- First reduction of a small battery toy: it sits on the motor's shaft and drives a gear.
- Gear: nylon, 24 straight teeth, module 0.5, 20 degree pressure angle, 3 mm face. Its axis crosses at right angles, 8.5 mm from the worm's axis.
- Datum along the shaft: the gear's axis. The shaft ends 1.8 mm above it, and the motor's boss ends 5.9 below it.
- Shaft: steel, 2 mm, knurled. The part is pressed on once, at the factory, to a repeatable depth.
- Ratio 24 to 1. The gear must not drive the motor backwards.
- Speed 6,000 rpm, with about 1 N on the gear's teeth at worst. It runs dry, indoors.
- 100,000 a year.

A ratio of 24 on 24 teeth means a single start. At 6 mm outside diameter the pitch diameter is 5 mm, and the lead of 1.57 mm gives 1.57 / (π × 5) = 0.1, or 5.7 degrees. That is below the friction angle, so the gear can't drive it, save over two short stretches of each turn, where the mould parts. Straight gear teeth touch the thread only near the middle of their width, which is acceptable at 1 N.

The gear's tip circle dips into the worm over about 7 mm, and a length of 10 mm covers that.

Acetal runs dry on nylon and keeps its grip under strain. The bore is 0.02 mm under the shaft, 1% of strain. A shoulder in it meets the shaft's end and sets the depth, and a 1 mm hole beyond lets the air out.

The thread can't be drawn off along its axis without unscrewing. The mould therefore splits lengthwise, and one slide forms the bore. A plain thread would hook in the two halves: beside the parting line its lead carries one flank of each groove back over the steel, by 0.03 mm at the pitch diameter and 0.04 mm at the root. Each groove's section at the parting line is therefore cut straight across the worm, along the draw. This takes up to 0.05 mm off those flanks, within some 37 degrees of the parting line, and each half draws straight off. The cut goes 0.12 mm under the thread's root, as the feet of the flanks would hook too. Its faces have no draft, but run less than 1.5 mm.

Twice a turn a flank that is cut back lets the gear lag by up to 0.04 mm, or 0.4 degrees, which a toy can bear. The gear catches up within 20 degrees of the worm's turn, at about twice the lead. Over that stretch a loaded gear might push the worm back, which the brief rules out, but by no more than those 20 degrees, or about 1 degree of the gear's own turn.

The part in CadQuery (millimetres):

```python
"""Worm. Single start, right-handed; a groove lies on +x at the middle of its length."""

from math import pi, radians, sqrt, tan
import cadquery as cq

SHAFT_GRIP = 0.02  # of acetal on a knurled shaft: 1% of strain, which it bears for good
DRUM_AXIS = (90, 58)  # y, z
MOTOR_SHAFT_L = 9.4
MOTOR_Y = 56.5
MOTOR_Z = 45.8
MODULE, PRESSURE_ANGLE, BACKLASH = 0.5, 20, 0.1
SMALL_TEETH, SMALL_PINION, LARGE_TEETH, LARGE_PINION, CLUTCH_TEETH = 24, 10, 34, 12, 48
WORM_D, WORM_L, WORM_VENT_D, LEAD = 6, 10, 1, pi * MODULE
PARTING_CUT = 0.12  # how far the straight cuts at the parting line go under the thread's root
SHAFT_D = 2
LARGE_AXIS = (DRUM_AXIS[0] - MODULE * (LARGE_PINION + CLUTCH_TEETH) / 2, DRUM_AXIS[1])
SMALL_Y = MOTOR_Y + WORM_D / 2 - MODULE + MODULE * SMALL_TEETH / 2
SMALL_AXIS = (SMALL_Y, LARGE_AXIS[1] - sqrt((MODULE * (SMALL_PINION + LARGE_TEETH) / 2) ** 2 - (LARGE_AXIS[0] - SMALL_Y) ** 2))


root, pitch, out = WORM_D / 2 - 2.25 * MODULE, WORM_D / 2 - MODULE, WORM_D / 2 + 0.1
half = lambda r: LEAD / 4 + BACKLASH / 2 + (r - pitch) * tan(radians(PRESSURE_ANGLE))
turns = [
    cq.Wire.makeHelix(LEAD, LEAD, pitch, center=cq.Vector(0, 0, k * LEAD)).Edges()[0]
    for k in range(-4, 4)
]
groove = (
    cq.Workplane("XZ", origin=(0, 0, -4 * LEAD))
    .polyline([(root, -half(root)), (out, -half(out)), (out, half(out)), (root, half(root))])
    .close()
    .sweep(cq.Workplane(obj=cq.Wire.assembleEdges(turns)), isFrenet=True, transition="transformed", clean=False)
)
# The mould parts on x = 0. There the groove's section is cut straight across, along the draw, so that no flank hooks
low, middle = root - PARTING_CUT, LEAD / 4
straight = (
    cq.Workplane("YZ")
    .workplane(offset=-WORM_D / 2)
    .polyline([(low, middle - half(low)), (out, middle - half(out)), (out, middle + half(out)), (low, middle + half(low))])
    .close()
    .extrude(WORM_D)
)

worm = (
    cq.Workplane("XY")
    .cylinder(WORM_L, WORM_D / 2)
    .rotate((0, 0, 0), (0, 0, 1), 45)  # its seam lies clear of the grooves' ends and of the straight cuts
    .cut(groove, clean=False)
)
for k in range(-8, 8):  # the groove meets the parting line every half turn
    cutter = straight.rotate((0, 0, 0), (0, 0, 1), 180 * (k % 2)).translate((0, 0, k * LEAD / 2))
    worm = worm.cut(cutter, clean=False)

shoulder = MOTOR_Z + MOTOR_SHAFT_L - SMALL_AXIS[1]  # it is pressed on until the shaft's end meets this
bore_r, mouth = (SHAFT_D - SHAFT_GRIP) / 2, 0.3
bore = (
    cq.Workplane("XZ")
    .polyline([
        (0, -WORM_L / 2),
        (bore_r + mouth, -WORM_L / 2),
        (bore_r, -WORM_L / 2 + mouth),
        (bore_r, shoulder),
        (WORM_VENT_D / 2, shoulder),
        (WORM_VENT_D / 2, WORM_L / 2),
        (0, WORM_L / 2),
    ])
    .close()
    .revolve(360, (0, 0, 0), (0, 1, 0))
)

result = worm.cut(bore, clean=False)
```
